- Grey trim over the chest and shoulders of a toy astronaut. It hides an opening and carries the power button. No fastener may show.
- Datum: x from the middle, y aft of the hip axes, z from the ground.
- Torso: curved front from z 74 up, rounding over to a top at z 120.2. Opening 45 x 37.2, centred at z 94.4. Its sill has two notches 5.3 wide at x ±7, floor z 74.2, in a 1.7 wall.
- Neck: two legs at x ±8.5, y 0 press down with 7.2 mm shoulders at z 122.2; their 4.5 mm tips go on, and stop 0.35 short of the torso so that the shoulders can clamp. A plug needs a 10.4 x 4.6 way at y -8.5.
- Helmet: flat base at z 122.2, with two gate marks at x ±16.1, y 0.
- Button rim: 20 x 15, corners 4.5, centred at y -32.7, z 103.2, facing 15 degrees upward. Its 22.2 x 17.2 flange seats from inside, 2.8 behind that centre.
- Switch board: 1.6 thick, its face 7.2 behind that centre, 1.7 x 6 screws 29 apart.
- Arms pass at x ±34.6. 60,000 a year.

Moulding the panel in grey ABS gives the trim its colour without paint. It follows the torso's skin, 1.65 mm thick and 52.4 mm wide, with a bevelled edge.

The neck already presses down on top, so that clamps the panel. Below, two hooks 5 mm wide drop 0.8 mm behind the sill. The panel is lifted over the sill, lowered and held, with no screw of its own. A low collar brings its top up to z 122.2, where the neck's shoulders land.

The panel turns from an upright front to a level top, so it is drawn along the button's axis, tilted 15 degrees. The button's opening then pulls straight, and the top has 15 degrees of draft. A slide from above, square to that draw, forms the neck's holes, so they lean, and are 5.3 mm wide to clear the 4.5 mm tips. It must form the collar too, whose rear slopes at 20 degrees and would catch in the draw, and the two dimples, 0.5 mm deep, that clear the helmet's gate marks. A second slide, from below, frees the hooks, whose lips drop behind the panel's lower edge.

Two bosses behind the face take the switch board. Their pilots are 5.55 mm deep for the 4.4 mm of screw that passes the board.

CAD program (build123d, mm):

```python
"""Chest panel. Hooks over the opening's sill, and is clamped by the neck."""

import functools
import math
from build123d import *

DRAFT = 1.0
RIB_DRAFT = 0.6
PLAY = 0.15  # a side, between mouldings that nest
SMALL_PILOT = 1.35
SMALL_BOSS = 3.4
HEAD_Z = 150
HEAD_BASE = -27.8
HEM_Z, TORSO_TOP, TORSO_WALL = 59, 120.2, 1.7
TORSO_PROFILE = [(-35.4, 55), (-34.6, 70), (-33.6, 86), (-32.5, 96), (-30.7, 104), (-28.3, 110), (-25.7, 114), (-21.6, 117.5), (-16.5, 119.5), (-9, 120.2),
                 (0, 120.2), (10, 120.2), (18, 120.2), (23, 120.1), (26, 119.2), (27.2, 116.5), (27.4, 110), (27.8, 90), (28.6, 55)]
TORSO_ROWS = [(0, 0, 0, 0, 0), (13, 0.6, 0, 0.3, 4), (21, 1.8, 0, 0.9, 9), (26, 3.1, 0.1, 1.8, 17), (30, 5, 0.6, 3.7, 30), (32.5, 7.2, 1.6, 6.5, 48), (33.9, 9.4, 2.9, 9.8, 68), (34.4, 11.5, 4.2, 13, 84)]
PANEL_HALF, PANEL_LOW, PANEL_REAR, PANEL_R, PANEL_PROUD, PANEL_BEVEL = 26.2, 73.9, 23, 9, 1.7, 2
CHEST_CENTRE, CHEST_R = (-8, 98), 22  # the curve (y, z) that the panel follows over the shoulders
BUTTON_Y, BUTTON_Z, BUTTON_TILT = -32.7, 103.2, 15
RIM_SIZE = (20, 15)
RIM_R = 4.5
NECK_X = 8.5
NECK_SPIGOT = 4.5
NECK_WIRE_Y = -8.5
NECK_SLOT = (10.4, 4.6)
HELMET_GATE_X = 16.1
CATCH_X = 7
CATCH_Z = 74.3
POWER_BOARD_Z = -7.2
POWER_SCREW_X = 14.5
RIM_SEAT = -2.8
CUT, KEEP, ASIDE = Mode.SUBTRACT, Mode.INTERSECT, Mode.PRIVATE
UP = Vector(0, 0, 1)
AFT = Vector(0, 1, 0)
SIDES = (1, -1)
FAR = 200


def sin(degrees):
    return math.sin(math.radians(degrees))


def cos(degrees):
    return math.cos(math.radians(degrees))


def tan(degrees):
    return math.tan(math.radians(degrees))


def block(x=(-FAR, FAR), y=(-FAR, FAR), z=(-FAR, FAR)):
    """The room between two values on each axis."""
    x, y, z = sorted(x), sorted(y), sorted(z)
    return Solid.make_box(x[1] - x[0], y[1] - y[0], z[1] - z[0], Plane((x[0], y[0], z[0])))


def pin(at, way, d, length):
    return Solid.make_cylinder(d / 2, length, Plane(at, z_dir=way))


def boss(tip, way, d, length, draft=RIB_DRAFT):
    """A drafted post or core pin, d across at its tip, which widens along way toward its root."""
    return Solid.make_cone(d / 2, d / 2 + length * tan(draft), length, Plane(tip, z_dir=way))


def pilot(mouth, way, d, depth):
    """A drafted hole for a thread-forming screw, d across at half its depth."""
    return boss(Vector(mouth) + Vector(way) * depth, -Vector(way), d - depth * tan(RIB_DRAFT), depth)


def closed_curve(points):
    return Wire([Edge.make_spline(points, periodic=True, parameters=list(range(len(points) + 1)))])


def rounded(plane, size, r, inset=0, at=(0, 0)):
    """A rounded rectangle, drawn in all round by inset."""
    with BuildSketch(mode=ASIDE) as outline:
        with Locations(at):
            RectangleRounded(size[0] - 2 * inset, size[1] - 2 * inset, max(r - inset, 0.3))
    return plane * outline.face()


def faired(rows, count, step):
    """count rows at even steps, on curves through the given rows that never overshoot them."""
    steps = [step(a, b) for a, b in zip(rows, rows[1:])]
    rates = [[(v - u) / h for u, v in zip(a, b)] for a, b, h in zip(rows, rows[1:], steps)]
    slopes = [rates[0], *([2 * p * q / (p + q) if p * q > 0 else 0 for p, q in zip(a, b)] for a, b in zip(rates, rates[1:])), rates[-1]]
    out = []
    for i in range(count):
        s, k = i * sum(steps) / (count - 1), 0
        while k < len(steps) - 1 and s > steps[k]:
            s, k = s - steps[k], k + 1
        t, h = s / steps[k], steps[k]
        out.append([(1 + 2 * t) * (1 - t) ** 2 * a + t * (1 - t) ** 2 * h * p + t * t * (3 - 2 * t) * b + t * t * (t - 1) * h * q
                    for a, b, p, q in zip(rows[k], rows[k + 1], slopes[k], slopes[k + 1])])
    return out


def draped(rays, skin):
    """The points at which rays first meet a skin."""
    return [skin.find_intersection_points(ray)[0][0] for ray in rays]


@functools.cache
def torso_skin(inset=0.0):
    profile = [Vector(0, *p) for p in faired(TORSO_PROFILE, 2 * len(TORSO_PROFILE) - 1, lambda a, b: 1)]
    run = [0]
    for a, b in zip(profile, profile[1:]):
        run.append(run[-1] + (b - a).length)
    rows = [(-x, chest, top, back, -lean) for x, chest, top, back, lean in TORSO_ROWS[:0:-1]] + TORSO_ROWS
    low, sections = profile[0].Z, []
    for x, chest, top, back, lean in faired(rows, 27, lambda a, b: math.dist(a[:2], b[:2]) ** 0.8):
        line = [Vector(0, p.Y + chest * min(max((5 - p.Y) / 21, 0), 1) - back * min(max((p.Y - 2) / 21, 0), 1), p.Z - top * (p.Z - low) / (TORSO_TOP - low)) for p in profile]
        points = []
        for k, p in enumerate(line):
            along = (line[min(k + 1, len(line) - 1)] - p).normalized() if k == 0 else (p - line[k - 1]).normalized()
            along = along + (line[k + 1] - p).normalized() if 0 < k < len(line) - 1 else along
            p = p + along.normalized().cross(Vector(1, 0, 0)) * inset * cos(lean)
            points.append(Vector(x * (1 - (p.Z - HEM_Z) * tan(DRAFT) / TORSO_ROWS[-1][0]) - inset * sin(lean), p.Y, p.Z))
        sections.append(Wire([Edge.make_spline(points, parameters=run), Edge.make_line(points[-1], points[0])]))
    return Solid.make_loft(sections)


def chest_ray(x, s):
    """The line square onto the torso at x, s along the chest from the panel's lower edge: up the front, round the shoulder, along the top."""
    (y, z), quarter = CHEST_CENTRE, CHEST_R * math.pi / 2
    past = s - (z - PANEL_LOW)
    turn = 90 * min(max(past / quarter, 0), 1)
    out = Vector(0, -cos(turn), sin(turn))
    return Axis(Vector(x, y + max(past - quarter, 0), z + min(past, 0)) + out * 60, -out)


@functools.cache
def panel_trim():
    """What cuts the chest panel's outline, with its bevel, from the torso's skin."""
    length = CHEST_CENTRE[1] - PANEL_LOW + CHEST_R * math.pi / 2 + PANEL_REAR - CHEST_CENTRE[0]
    outline = rounded(Plane.XY, (2 * PANEL_HALF, length), PANEL_R).outer_wire()
    spots = [outline.position_at(k / 72) for k in range(72)]
    edge, crest = (draped([chest_ray(p.X * (1 - inset / PANEL_HALF), length / 2 + p.Y * (1 - 2 * inset / length)) for p in spots], torso_skin(depth))
                   for inset, depth in ((0, -1), (1.3 * PANEL_BEVEL, -1.9)))
    view = Plane((0, 0, 0), z_dir=(0, -1, 1))
    under, over = ([p + view.z_dir * (level - p.dot(view.z_dir)) for p in ring] for ring, level in ((edge, 60), (crest, 130)))
    return Solid.make_loft([closed_curve(ring) for ring in (under, edge, crest, over)], ruled=True)


BUTTON_PLANE = Plane((0, BUTTON_Y, BUTTON_Z), x_dir=(1, 0, 0), z_dir=(0, -cos(BUTTON_TILT), sin(BUTTON_TILT)))


def neck_holes(d, more=0.0, way=UP):
    """For the neck's two legs or screws, and the head's harness."""
    low = Vector(0, 0, TORSO_TOP + 1) - way * 8
    slot = rounded(Plane(low + AFT * NECK_WIRE_Y, x_dir=(1, 0, 0), z_dir=way), NECK_SLOT, 1.2, -more)
    return [*(pin(low + (side * NECK_X, 0, 0), way, d, 12) for side in SIDES), Solid.extrude(slot, way * 12)]


def collar_holes():
    """The holes lean with the panel's mould; two dimples clear the helmet's gate marks."""
    dimples = [Solid.make_cone(1.2, 2.2, 1.6, Plane((side * HELMET_GATE_X, 0, TORSO_TOP + 1.2))) for side in SIDES]
    return neck_holes(NECK_SPIGOT + 0.8, 0.25, BUTTON_PLANE.y_dir) + dimples


def sill_y():
    """Just behind the torso's wall, where the chest panel hooks in."""
    return draped([Axis((CATCH_X + 2.5, -FAR, CATCH_Z), AFT)], torso_skin(TORSO_WALL))[0].Y + PLAY


def sill_gaps(behind):
    """Under each hook, leaning with the panel's mould; behind: how far it reaches past the torso's wall."""
    return [Solid.extrude(rounded(Plane.XY.offset(CATCH_Z), (6, 2.15 + behind), 0.3, 0, (side * CATCH_X, sill_y() + (behind - 2.15) / 2)), BUTTON_PLANE.y_dir * -20) for side in SIDES]


sill, inner = CATCH_Z, sill_y()
with BuildPart() as panel:
    add(torso_skin(-PANEL_PROUD))
    add(panel_trim(), mode=KEEP)
    add(block(y=(PANEL_REAR + 1.5, FAR)), mode=CUT)
    add(torso_skin(-0.05), mode=CUT)
    add(Solid.make_cone(17, 13.5, 1.3, Plane((0, 0, HEAD_Z + HEAD_BASE - 1.3))))
    add([*collar_holes(), *sill_gaps(0)], mode=CUT)
    extrude(rounded(BUTTON_PLANE.offset(RIM_SEAT), RIM_SIZE, RIM_R, -1.4), 1.5)
    extrude(rounded(BUTTON_PLANE.offset(RIM_SEAT), RIM_SIZE, RIM_R, -0.1), 5, mode=CUT)
    for side in SIDES:
        at = (side * POWER_SCREW_X, 0, POWER_BOARD_Z)
        add(BUTTON_PLANE * boss(at, UP, SMALL_BOSS, 5.7))
        add(BUTTON_PLANE * pilot(at, UP, SMALL_PILOT, 5.55), mode=CUT)
        with BuildSketch(Plane.YZ.offset(side * CATCH_X)):
            Polygon((inner - 2.4, sill), (inner, sill), (inner + 0.1, sill - 0.9), (inner + 1.3, sill - 0.9), (inner + 1.3, sill + 1), (inner - 2.4, sill + 2.3), align=None)
        extrude(amount=2.5, both=True)

result = panel.part
```
